A drone's flight battery is pulled out and pushed in by hand. Design the open-topped case for its cells; a flat lid will be welded on, with its underside 42.5 mm above the case's bottom. The datum is the middle of the front bottom edge, x toward the tail.

- The cell block is 53.6 mm wide and 39.8 mm high, with its long edges rounded by 2.5 mm, from x = 5 to 113. It weighs 495 g with its electronics, and will be glued in.
- Its connector fills y = ±11.8 at the front, from z = 32 up. Seven fixed blades enter there.
- A push switch faces the tail at z = 22, its face at x = 124.3. It must be worked from outside, through a rubber button 11 mm across that will be glued over its hole.
- The drone's bay has an opening 58.8 mm wide and 44.8 mm high, for case and lid together. The tail may stick out.
- Latches will be welded to the flanks.
- The plastic must not feed a fire. Outdoor use, and drops from the hand.
- 4,000 a year.

Flame resistance, toughness and welding point to PC-ABS V0, the same plastic that lid and latches can be made of. It is injection moulded, with one side pull for the switch hole.

The case is 58 mm wide at the top and 127 mm long, which leaves 0.4 mm a side in the bay's opening. Walls of 1.4 mm and a draft of 0.6° still give the cells about 0.35 mm a side at the bottom, just above the 0.7 mm chamfer round the floor. The block's rounded edges clear that chamfer.

The front wall has a notch 25.2 mm wide, open at the top. The cell block with its connector therefore drops straight in from above, and the mould needs no slide there. A 7 mm hole in the tail lies opposite the switch, and the rubber button closes it against rain.

The lower edges are chamfered by 1.5 mm, to lead the battery into its bay. The vertical corners have a 4 mm radius, which helps in a drop.

The model, in CadQuery:

```python
"""Battery case, in the drone's coordinates: the brief's datum lies at (11, 0, 33)."""

from math import radians, tan
import cadquery as cq

BATTERY_X, BATTERY_Y, BATTERY_Z = (11, 138), 29, (33, 77)


def slope(angle):
    return tan(radians(angle))


LATCH_Z = sum(BATTERY_Z) / 2
CASE_WALL, CASE_DRAFT, CASE_TOP = 1.4, 0.6, BATTERY_Z[1] - 1.5
BUTTON_X, BUTTON_D = BATTERY_X[1] - (CASE_TOP - LATCH_Z) * slope(CASE_DRAFT), 7


def case_body(inset):
    length = BATTERY_X[1] - BATTERY_X[0] - 2 * inset
    width = 2 * (BATTERY_Y - inset)
    profile = cq.Sketch().rect(length, width).vertices().fillet(4 - inset)
    return (
        cq.Workplane("XY", origin=(sum(BATTERY_X) / 2, 0, CASE_TOP))
        .placeSketch(profile)
        .extrude(BATTERY_Z[0] + inset - CASE_TOP, taper=CASE_DRAFT)
        .faces("<Z")
        .edges()
        .chamfer(1.5 - 0.6 * inset)
    )


notch = (
    cq.Workplane("XY", origin=(BATTERY_X[0] + 1, 0, CASE_TOP))
    .rect(6, 2 * 12.6)
    .extrude(64.8 - CASE_TOP, taper=3)
)
button_hole = (
    cq.Workplane("YZ", origin=(BUTTON_X + 1, 0, LATCH_Z))
    .circle(BUTTON_D / 2)
    .extrude(-3)
)

case = case_body(0).cut(case_body(CASE_WALL)).cut(notch).cut(button_hole)

result = case
```
